The strap presses flat house cables against a saddle, and screens the part of the cable hole that lies behind it. There may be one cable or two, each 13.4 x 6.2 mm, laid one on the other against a flat 8.7 mm from the hole's axis.

The hole is 21.6 mm across, in a flange 32 mm wide. Two M4 screws with 8 mm heads pull the strap toward the saddle. They sit 16 mm to each side of the axis and 9.5 mm above the flange's top face, in ears whose faces lie 3.7 mm from the axis on the saddle's side. The clamping force is 267 N in all.

The jackets are soft PVC and must not be cut. Indoor damp, -35 to +75 °C. Quantity: 100,000 a year.

One cable's face lies 2.5 mm from the axis, only 1.2 mm in front of the ears, so a flat strap would have little travel left to squeeze it. Two humps, 2 mm high and 5.5 mm to each side of the middle, reach past the ears. Their rounded tops press the jacket without cutting it, and the blank's burr faces the strap's back, away from the jacket.

The strap is 1.5 mm steel, 42 mm long and 10 mm high at the ends. Its lower edge is drawn into a lip that slides on the flange, 11 mm deep from the strap's back. It covers the open side of the hole with two cables, and nearly all of it with one. To the left and right of two cables, gaps about 4 mm wide stay open.

The lip also stiffens the middle. The weakest section is the plain end beside it, 3 mm from the screw: 133 N x 3 mm over 3.75 mm³ gives 107 MPa, below DC01's least yield of 140 MPa.

The blank is stamped, the humps and lip are formed in one press tool, and the 4.5 mm holes are pierced last, so forming cannot shift them. The finished strap is zinc plated against the damp.

The part in OpenSCAD (millimetres):

```openscad
// Clamp strap. Its back lies on z = 0; two humps rise toward the cables, and the lip is drawn the other way along their whole edge.

$fn = 96;

FLANGE_T = 2;
SCREW_X = 16;
SCREW_Z = 11.5;
STRAP_T = 1.5;
STRAP_L = 42;
STRAP_H = 10;
STRAP_HOLE_D = 4.5;
TROUGH_W = 1;
HUMP_ANGLE = 45;
HUMP_R = 3.5;
STRAP_BEND_R = 2;
STRAP_END_R = 4;
LIP_DROP = SCREW_Z - FLANGE_T;
LIP_R = 1.5;
LIP_HALF = [[13, -5.5], [7.5, -11]];  // the lip stiffens the strap and screens the bore behind it

eps = 1;
step = 360 / $fn;

function reversed(v) = [for (i = [len(v) - 1 : -1 : 0]) v[i]];

// Right half of the humps' outline, skin above the strap's back.
function half_outline(skin) =
    let (
        x = TROUGH_W / 2,
        z = HUMP_R + STRAP_T / 2,
        trough_r = z - skin,
        hump_r = HUMP_R - STRAP_T / 2 + skin,
        dx = 2 * HUMP_R * sin(HUMP_ANGLE),
        dz = 2 * HUMP_R * cos(HUMP_ANGLE)
    )
    concat(
        [for (a = [0 : step : HUMP_ANGLE])
            [x + trough_r * sin(a), z - trough_r * cos(a)]],
        [for (a = [-HUMP_ANGLE + step : step : HUMP_ANGLE - step])
            [x + dx + hump_r * sin(a), z - dz + hump_r * cos(a)]],
        [for (a = [-HUMP_ANGLE : step : 0])
            [x + 2 * dx + trough_r * sin(a), z - trough_r * cos(a)]],
        [[STRAP_L, skin], [STRAP_L, -STRAP_L]]
    );

function outline(skin) =
    let (half = half_outline(skin))
    concat(half, [for (p = reversed(half)) [-p[0], p[1]]]);

// All that lies behind the strap's humps and inside its lip, with so much of the strap's thickness.
module strap_form(skin) {
    r = STRAP_BEND_R + skin;
    bend_y = -(LIP_DROP - STRAP_T - STRAP_BEND_R);

    // [y, height of the outline] around the bend, then straight back
    stations = concat(
        [for (a = [0 : step : 90]) [bend_y - r * cos(a), r * sin(a) - STRAP_BEND_R]],
        [[bend_y - r + STRAP_L, skin]]
    );
    n = len(outline(skin));
    last = len(stations) - 1;

    polyhedron(
        points = [for (s = stations) for (p = outline(s[1])) [p[0], s[0], p[1]]],
        faces = concat(
            [[for (i = [0 : n - 1]) i]],
            [for (k = [0 : last - 1]) for (i = [0 : n - 1])
                [k * n + (i + 1) % n, k * n + i, (k + 1) * n + i]],
            [for (k = [0 : last - 1]) for (i = [0 : n - 1])
                [k * n + (i + 1) % n, (k + 1) * n + i, (k + 1) * n + (i + 1) % n]],
            [[for (i = [n - 1 : -1 : 0]) last * n + i]]
        ),
        convexity = 6
    );
}

module ears() {
    offset(r = -1) offset(delta = 1) {
        offset(r = STRAP_END_R)
            square([STRAP_L - 2 * STRAP_END_R, STRAP_H - 2 * STRAP_END_R], center = true);
        translate([-LIP_HALF[0][0], -(LIP_DROP - STRAP_T)])
            square([2 * LIP_HALF[0][0], LIP_DROP - STRAP_T]);
    }
}

module lip() {
    lip_half = concat([[LIP_HALF[0][0], STRAP_H]], LIP_HALF);
    offset(r = LIP_R) offset(delta = -LIP_R)
        polygon(concat(reversed(lip_half), [for (p = lip_half) [-p[0], p[1]]]));
}

module strap() {
    difference() {
        intersection() {
            union() {
                translate([0, 0, -eps])
                    linear_extrude(STRAP_H + eps) ears();
                rotate([90, 0, 0])
                    linear_extrude(LIP_DROP + 1) lip();
            }
            strap_form(STRAP_T);
        }
        strap_form(0);
        for (x = [-SCREW_X, SCREW_X])
            translate([x, 0, -eps])
                cylinder(d = STRAP_HOLE_D, h = STRAP_T + 2 * eps);
    }
}

strap();
```
